This part holds the safety laser scanner in the nose of a warehouse robot and keeps its beam level out to 2.2 m. Its datum is the point on the steel floor plate directly below the middle of the scanner's back. The scanner weighs 0.65 kg and reaches 80 mm forward. Its back has four M4 threads on 50 × 30 mm, centred 92 mm up, and its body begins 68 mm up. Behind the back, only 6 mm is free before a tray of motor drives. The tray lies on the floor plate and is 5 mm thick; the drives' cases begin 23 mm behind the back and reach 89 mm up with their plugs. The floor plate can be tapped anywhere in front. Expect the jolts of floor joints, and 300 robots a year.

With 6 mm behind the scanner and open floor beneath it, the bracket is an L whose foot runs forward under the scanner. It is laser-cut from 3 mm S235 and bent once, which suits 300 a year without a tool.

Stiffness sets the thickness. The scanner's weight, 40 mm ahead of its back, gives 0.26 N m. Over about 115 mm of sheet, 68 mm wide, this tilts the beam by 0.0009 rad, or 2 mm at 2.2 m. Sheet of 2 mm would tilt 3.4 times as far.

The bend counts for more. At the usual tolerance of 1° it alone would tilt the beam by 38 mm at 2.2 m. So each beam is levelled at assembly, before the drives go in, with shims of up to 0.6 mm between scanner and upright at the upper or the lower pair of screws. Over the 30 mm between the pairs, 1° makes 0.52 mm. Shims in steps of 0.1 mm bring the beam within 4 mm at 2.2 m, and M4 screws 10 mm long still reach 6.4 mm into the scanner.

The foot's two holes, 44 mm apart and 26 mm forward, take M5 screws that go in before the scanner does. The upright's four 4.5 mm holes take M4 screws from behind, whose heads lie above the tray; they go in before the drives do. It ends level with the top of the scanner's body, 116 mm above the plate, and the whole piece is powder-coated.

The part in FreeCAD (millimetres):

```python
"""Scanner bracket. The datum, on the floor plate below the middle of the scanner's back, lies at (-398, 0, 31); forward is -x, and up is +z."""

import math

import FreeCAD as App
import Part
from FreeCAD import Vector

BASE_Z = 23
BASE_T = 8
FLOOR = BASE_Z + BASE_T
SCANNER = (80, 48)
SCANNER_Y = -398
SCANNER_Z = 123
SCANNER_SCREWS = (50, 30)
SCANNER_FEET = (44, -424)
CLEAR = {3: 3.4, 4: 4.5, 5: 5.5, 6: 6.6, 8: 9, 10: 11}
SIDES = (1, -1)
CORNERS = [(1, -1), (-1, -1), (1, 1), (-1, 1)]
X = Vector(1, 0, 0)
Y = Vector(0, 1, 0)
Z = Vector(0, 0, 1)


def grid(w, h, x=0, y=0):
    return [(x + s * w / 2, y + t * h / 2) for s, t in CORNERS]


def holes(shape, d, places, direction, depth):
    return shape.cut([Part.makeCylinder(d / 2, depth, p, direction) for p in places])


def bent_section(front, back, bottom, top, t):
    """L-shaped sheet of thickness t in the XZ plane, with an inside bend radius of t."""
    y = -34
    cx, cz = back - 2 * t, bottom + 2 * t  # centre of the bend
    k = math.sqrt(0.5)

    def bend(r):
        return [Vector(cx, y, cz - r), Vector(cx + r * k, y, cz - r * k), Vector(cx + r, y, cz)]

    outer = bend(2 * t)
    inner = bend(t)
    toe = [Vector(front, y, bottom), Vector(front, y, bottom + t)]
    head = [Vector(back, y, top), Vector(back - t, y, top)]
    edges = [
        Part.LineSegment(toe[0], outer[0]).toShape(),
        Part.Arc(*outer).toShape(),
        Part.LineSegment(outer[2], head[0]).toShape(),
        Part.LineSegment(head[0], head[1]).toShape(),
        Part.LineSegment(head[1], inner[2]).toShape(),
        Part.Arc(*inner[::-1]).toShape(),
        Part.LineSegment(inner[0], toe[1]).toShape(),
        Part.LineSegment(toe[1], toe[0]).toShape(),
    ]
    return Part.Face(Part.Wire(edges))


section = bent_section(SCANNER_FEET[1] - 10, SCANNER_Y + 3, FLOOR, SCANNER_Z + SCANNER[1] / 2, 3)
bracket = section.extrude(Y * 68)
bracket = holes(bracket, CLEAR[5], [Vector(SCANNER_FEET[1], s * SCANNER_FEET[0] / 2, FLOOR) for s in SIDES], Z, 5)
bracket = holes(bracket, CLEAR[4], [Vector(SCANNER_Y, y, z) for y, z in grid(*SCANNER_SCREWS, 0, SCANNER_Z)], X, 5)  # shims of up to 0.6 at the upper or lower pair level the beam

result = bracket
Part.show(result)
```
